Background: a servo motor's power cable ends on top of its flat housing, where three phase cores go inside and an earth core is screwed down. These connections need a cover, sealed to IP65, on metal at about 100 °C.

From the midpoint between two M2.5 threads 25 mm apart across the motor:
- A 1 mm gasket covers 21 mm rearward, 13 mm forward and 32 mm of width. It is to be squeezed to 0.8, and is slotted 4.8 mm wide at the threads.
- The cores rise 11.5 mm behind, through a bushed window 13 mm across the motor and 3.6 mm along it. The earth screw stands 7.2 mm behind and 9.7 mm to one side, 3.9 mm high.
- The 6.8 mm cable leaves forward, its centre 5.5 mm above the housing, in a rubber grommet 8.6 mm wide with a rounded top, whose sides splay by 3° each down to the gasket. The grommet's collar is 10.8 mm wide and 2.15 mm thick.
- A housing joint crosses 16.5 mm behind and must stay outside the seal.
- Height limit 18 mm; 100,000 a year.

I mould the cap in flame-retardant PBT-GF30 with 2 mm walls, 1.6 mm round the screw heads. It fills the gasket's 34 × 32 mm outline and is 13 mm high, which leaves the cores room to turn forward into the cable.

A foot of 4.6 mm under each screw stands 0.8 mm down through the gasket's slot onto metal. The feet take the screws' force, so the gasket is always squeezed by 0.2 mm. The screw heads sit on shoulders 6.2 mm up, in notches open to the side.

The front doorway is 8.6 mm wide and open at the bottom, so the cap drops over cable and grommet after the wiring is done. Behind the wall a rib leaves a 1.8 mm slot, which squeezes the 2.15 mm collar and holds it against a pull. A second rib presses on the gasket ahead of the housing joint.

The doorway splays by 3° a side, and the walls and ribs are drafted, so the cap needs no slide.

CAD program (CadQuery, mm):

```python
"""Power cap."""

import math
import cadquery as cq

NOTCH_W = 6.4  # round a screw head
NOTCH_FLOOR = NOTCH_W - 0.2
M25_CLEAR = 2.9
MOULD_DRAFT = 1
WALL = 2
FLANGE_T = 6.5
FLANGE_PAD = 1.5  # on the back of the motor's front flange
BODY_L = 66
WINDOW = (13, 3.6)  # in the housing, for the cores: across, along
BRACKET_T = 4.5
STATOR_SHEET = 0.35
STATOR_SHEETS = 112
STACK = STATOR_SHEET * STATOR_SHEETS
OUTER_CHEEK = (1.6, 11.6, 5.5)
LINK_BOARD = (33.5, 55, 1)  # bore, outside, thickness
GASKET_SET = 0.8  # squeezed
CAP_FRONT = 13  # from its screws
CAP_BACK = 21
CAP_W = 32
CAP_TOP_W = 27
CAP_H = 13
CAP_SHOULDER = 6.2
CAP_SLOPE_L = 9
CAP_SPAN = 25
CAP_BOSS_D = 8
CAP_FOOT_W = 4.6  # limits the gasket's squeeze
POWER_CABLE_H = 5.5
ARCH_W = 8.6
COLLAR_SLOT = 1.8  # it squeezes the collar
CAP_RIB = 1.2
X_BODY = -FLANGE_T - FLANGE_PAD
X_BRACKET = X_BODY - BODY_L
X_COVER = X_BRACKET - BRACKET_T
X_STACK = -22.6
X_LINK_BOARD = X_STACK - STACK - OUTER_CHEEK[2]
X_CAP = X_COVER + CAP_BACK
X_WINDOW = X_LINK_BOARD - LINK_BOARD[2] - 0.7  # where the cores rise


def tan(degrees):
    return math.tan(math.radians(degrees))


def polar(radius, degrees):
    return radius * math.cos(math.radians(degrees)), radius * math.sin(math.radians(degrees))


def open_notch(width, depth, draft):
    """A drafted pocket on z = 0, round about the origin and open toward +x."""
    top_width = width + 2 * depth * tan(draft)
    return (
        cq.Workplane("XY")
        .center(width, 0)
        .slot2D(3 * width, width)
        .workplane(offset=depth)
        .slot2D(2 * width + top_width, top_width)
        .loft()
    )


def cap_block(inset):
    """The power cap's outside, or with an inset its inside; the housing's top is z = 0."""
    front, back, side, top = CAP_FRONT - inset, inset - CAP_BACK, CAP_W / 2 - inset, CAP_H - inset
    lean = CAP_SHOULDER * tan(MOULD_DRAFT)
    profile = (
        cq.Workplane("XZ")
        .polyline([
            (back, GASKET_SET),
            (front, GASKET_SET),
            (front - 2 * lean, top),
            (CAP_SLOPE_L - CAP_BACK + inset / 3, top),
            (back + lean, CAP_SHOULDER - inset / 2),
        ])
        .close()
        .extrude(CAP_W, both=True)
    )
    flank = [(side, GASKET_SET), (side - lean, CAP_SHOULDER - inset / 2), (CAP_TOP_W / 2 - inset * 0.7, top)]
    section = (
        cq.Workplane("YZ")
        .polyline(flank + [(-y, z) for y, z in reversed(flank)])
        .close()
        .extrude(CAP_W, both=True)
    )
    return profile.intersect(section)


def arch(width):
    """The grommet's doorway: round over the cable, and splayed down to the gasket."""
    drop = POWER_CABLE_H - GASKET_SET
    x, y = polar(width / 2, 3)
    foot = x + (y + drop) * tan(3)
    return (
        cq.Workplane("YZ")
        .center(0, POWER_CABLE_H)
        .moveTo(x, y)
        .threePointArc((0, width / 2), (-x, y))
        .lineTo(-foot, -drop)
        .lineTo(foot, -drop)
        .close()
    )


def at_screws(part):
    """The part at both screws, its +x side turned outward."""
    return (
        part.rotate((0, 0, 0), (0, 0, 1), 90)
        .translate((0, CAP_SPAN / 2, 0))
        .mirror("XZ", union=True)
    )


CAP_RIB_X = CAP_FRONT - WALL - COLLAR_SLOT
CAP_REAR_RIB_X = X_WINDOW - WINDOW[1] / 2 - 1 - X_CAP

notch = open_notch(NOTCH_FLOOR, CAP_H - CAP_SHOULDER, MOULD_DRAFT)
well = open_notch(NOTCH_W + 1.5 * WALL, CAP_H, MOULD_DRAFT)
boss = open_notch(CAP_BOSS_D, CAP_SHOULDER, MOULD_DRAFT)

# a rib behind the grommet's collar, and one that seals ahead of the housing joint
ribs = (
    cq.Workplane("YX", origin=(0, 0, CAP_H))
    .pushPoints([(0, x - CAP_RIB / 2) for x in (CAP_RIB_X, CAP_REAR_RIB_X)])
    .rect(CAP_W, CAP_RIB + 0.1)
    .extrude(CAP_H, taper=0.6)
)
room = (
    cap_block(WALL)
    .edges("not <Z")
    .fillet(WALL / 4)
    .cut(at_screws(boss))
    .cut(at_screws(well.translate((0, 0, CAP_SHOULDER - WALL))))
    .cut(ribs)
)

feet = at_screws(cq.Workplane("XY").circle(CAP_FOOT_W / 2).extrude(GASKET_SET))
screw_hole = cq.Workplane(
    obj=cq.Solid.makeCone(M25_CLEAR / 2, M25_CLEAR / 2 + CAP_SHOULDER * tan(0.6), CAP_SHOULDER)
)
cap = (
    cap_block(0)
    .edges("not <Z")
    .fillet(0.5)
    .union(feet)
    .cut(room)
    .cut(arch(ARCH_W).extrude(CAP_FRONT))
    .cut(at_screws(screw_hole))
    .cut(at_screws(notch.translate((0, 0, CAP_SHOULDER))))
)

result = cap
```
